Water from a compressed-air filter leaves through the floor of its plastic bowl whenever the pressure is off. This part houses the drain valve and takes the drain tube.

Heights count from the bowl's underside.

- Bowl: floor 2.5 mm thick, with an 8.2 mm hole. An 8 x 1.5 mm O-ring lies in a recess 11.6 mm wide in the floor's top. Up to 10 bar inside.
- Nut from below: M8 x 0.75, 7 mm deep, then a 6.2 mm hole down to -9 mm.
- PTFE pin: 4 mm across, thinned to 2 mm above 1.6 mm when shut. Its shoulder closes downward at -4.5 mm, after a 1 mm stroke. A 1.8 mm tail carries a spring 2.7 mm across, 3.5 mm long when shut.
- A 4.53 mm plug, pressed in from above to 4.1 mm, keeps the pin in.
- Tube: 4 mm bore, pushed on by hand.
- As little water as possible may stay behind.
- 4,000 a year.

Pressure should tighten the joint with the bowl, so the flange sits inside and the thread passes down through the floor. At 10 bar, over the O-ring's mean diameter of 9.5 mm, the air presses it down with about 1.0 x 71 mm² = 71 N. The flange is 13 mm across and covers the 11.6 mm recess.

Everything lies on one axis, so I turn it from brass in one piece, which leaves no joint between valve and tube. It is nickel plated against the water.

A 4.5 mm bore guides the pin and holds the plug. It ends at -4.5 mm, where the seat surrounds a 3 mm pocket for the spring. The outside narrows from 8 to 6 mm only below that, at -5 mm, so the 6 mm stem surrounds the narrower pocket and keeps a 1.5 mm wall.

Water enters by a 1 mm cross hole, 1 mm above the bowl's floor and opposite the pin's thin end when the drain is open. It leaves by a 2 mm hole. Three barbs of 5.2 mm stretch the 4 mm tube and grip it. The tip below them is 4.2 mm across, 0.2 mm wider than the tube's bore, so with a square edge it would give the tube no lead to start on by hand. A 0.4 mm chamfer narrows its end to 3.4 mm, which enters the tube freely.

The model, in CadQuery:

```python
"""Drain nozzle. One body from the sealed flange in the bowl, past the seat, to the barb for a 4 mm bore tube. Water enters by the cross hole; z = 0 lies under the bowl."""

import cadquery as cq

BOWL_FOOT = -74.5
BOWL_FLOOR = 2.5
DRAIN_FLANGE_D = 13
DRAIN_FLANGE_T = 2.8
DRAIN_STEM_D = 6
DRAIN_TIP = -92.5
BARBS = 3
BARB_PITCH = 2.2
BARB_LAND = 0.6
BARB_NECK = -10.2
DRAIN_THREAD = 8
DRAIN_SHANK_L = 5
DRAIN_BORE = 4.5
DRAIN_INLET = (1, 1)
DRAIN_SEAT_Z = -79
DRAIN_POCKET = (3, 3.5)
DRAIN_OUTLET = 2


seat, tip, top, stem = DRAIN_SEAT_Z - BOWL_FOOT, DRAIN_TIP - BOWL_FOOT, BOWL_FLOOR + DRAIN_FLANGE_T, DRAIN_STEM_D / 2
r, flange, (inlet, inlet_z) = DRAIN_THREAD / 2, DRAIN_FLANGE_D / 2, DRAIN_INLET
barbs = [(crest, tip + BARB_PITCH * k + z) for k in range(BARBS, 0, -1) for crest, z in ((2.1, 0), (2.6, 0), (2.1, BARB_LAND - BARB_PITCH))]

body = (
    cq.Workplane("XZ")
    .polyline([(0, top), (flange - 0.6, top), (flange, top - 0.6), (flange, BOWL_FLOOR), (r, BOWL_FLOOR), (r, 0.5 - DRAIN_SHANK_L), (r - 0.5, -DRAIN_SHANK_L),
               (stem, -DRAIN_SHANK_L), (stem, BARB_NECK), (2.1, BARB_NECK), *barbs, (2.1, tip + 0.4), (1.7, tip), (0, tip)])  # the chamfered tip leads the tube on
    .close()
    .revolve(360, (0, 0), (0, 1))
)

bore = cq.Workplane("XY", origin=(0, 0, seat)).circle(DRAIN_BORE / 2).extrude(top - seat)
pocket = cq.Workplane("XY", origin=(0, 0, seat)).circle(DRAIN_POCKET[0] / 2).extrude(-DRAIN_POCKET[1])
outlet = cq.Workplane("XY", origin=(0, 0, tip)).circle(DRAIN_OUTLET / 2).extrude(-tip)
cross_hole = cq.Workplane("YZ", origin=(0, 0, BOWL_FLOOR + inlet_z)).circle(inlet / 2).extrude(DRAIN_FLANGE_D, both=True)

result = body.cut(bore).cut(pocket).cut(outlet).cut(cross_hole)
```
